As a circuit breaker closes, its toggle pushes up on a crank in the middle of the main shaft, far from the shaft's end bearings; two steadies, one each side of that crank, hold the shaft down. The latch under the toggle sees up to an estimated 7 kN at a fault's first peak, and its levers of 57 and 43 make that 7 x 57 / 43 = 9.3 kN at the shaft, or 4.6 kN a steady. Each reaches from a fixed cross bar, 18 in diameter with a shoulder 9 from the crank's middle plane, to an insulating sleeve 36 across on the shaft, whose axis is 84 above and 16 behind the bar's. The crank is 16 wide; the shaft turns 22°, is located fore and aft by its own bearings, and must draw out lengthwise. The need is 1200 a year.

A steady is mainly a tie, pulled between bar and shaft; as the shaft's axis lies 16 behind the bar's, it is also bent in its own plane. It is therefore a flat link, laser-cut from 5 mm S700MC, welded to the bar against its shoulder and blackened. The shoulder leaves 1 between steady and crank.

The upper eye is closed, so it holds the shaft down yet lets it slide out endwise. Its opening is 36.2 high but 38.2 wide. The sleeve can lift only 0.1 before the eye bears on its top, but has 1.1 free in front and behind; a round hole would act as a third bearing and could bind the shaft.

The outer radius is 26 at the shaft and 15 at the bar, where the hole is 18.2. The smallest section across the pull lies beside that hole: (30 - 18.2) x 5 = 59 mm², so 4.6 kN gives 78 MPa. The eye's flat top holds the sleeve straight down, 16 behind the bar's axis, and this bends the same section with 4.6 x 16 = 74 N m; over 5 x (30³ - 18.2³) / (6 x 30) = 583 mm³ that adds 127 MPa. The sum, 205 MPa, is far below the steel's 700, even where welding softens it. Together the two steadies turn the bar with 148 N m, which its fixing must hold, or the eyes swing forward until they bear on the sleeves from behind.

The eye decides the steel. With 1.1 free in front and behind, the sleeve presses only on the crown, which is 26 - 18.1 = 7.9 deep. Taken as a half ring of mean radius 22 with fixed ends, the crown is bent with 0.15 x 4.6 x 22 = 15 N m; over 5 x 7.9² / 6 = 52 mm³ that gives 290 MPa, and the ring's tension of 0.46 x 4.6 = 2.1 kN adds 54. These 344 MPa would leave S355 no margin under a load that is only estimated. S700MC yields at 700, twice as much, in the same 5 mm.

The part in CadQuery (millimetres):

```python
"""Shaft steady. Its eye bears on top of a sleeve, and leaves the shaft free fore and aft.
Origin on the shaft's axis, in the middle of the steady's thickness; y points to the rear and z up."""

import math
import cadquery as cq

ZERO = (0, 0)


def polar(centre, radius, angle):
    return centre[0] + radius * math.cos(math.radians(angle)), centre[1] + radius * math.sin(math.radians(angle))


def heading(a, b):
    return math.degrees(math.atan2(b[1] - a[1], b[0] - a[0]))


def rel(point, origin):
    return point[0] - origin[0], point[1] - origin[1]


MAIN = (256, 367)
STEADY = (240, 283)
STEADY_D = 18
STEADY_T = 5  # S700MC: the load bends the eye's crown to 344 MPa
SLEEVE_D = 36


def eyes(plane, a, ra, b, rb):
    """A lever: the outline drawn tight round two circles (centre, radius)."""
    along = heading(a, b)
    spread = math.degrees(math.acos((ra - rb) / math.dist(a, b)))
    return (
        cq.Workplane(plane)
        .moveTo(*polar(a, ra, along + spread))
        .threePointArc(polar(a, ra, along + 180), polar(a, ra, along - spread))
        .lineTo(*polar(b, rb, along - spread))
        .threePointArc(polar(b, rb, along), polar(b, rb, along + spread))
        .close()
    )


foot = rel(STEADY, MAIN)
steady = (
    eyes("YZ", ZERO, 26, foot, 15)
    .pushPoints([ZERO])
    .slot2D(2 + SLEEVE_D + 0.2, SLEEVE_D + 0.2)
    .pushPoints([foot])
    .circle((STEADY_D + 0.2) / 2)
    .extrude(STEADY_T / 2, both=True)
)

result = steady
```
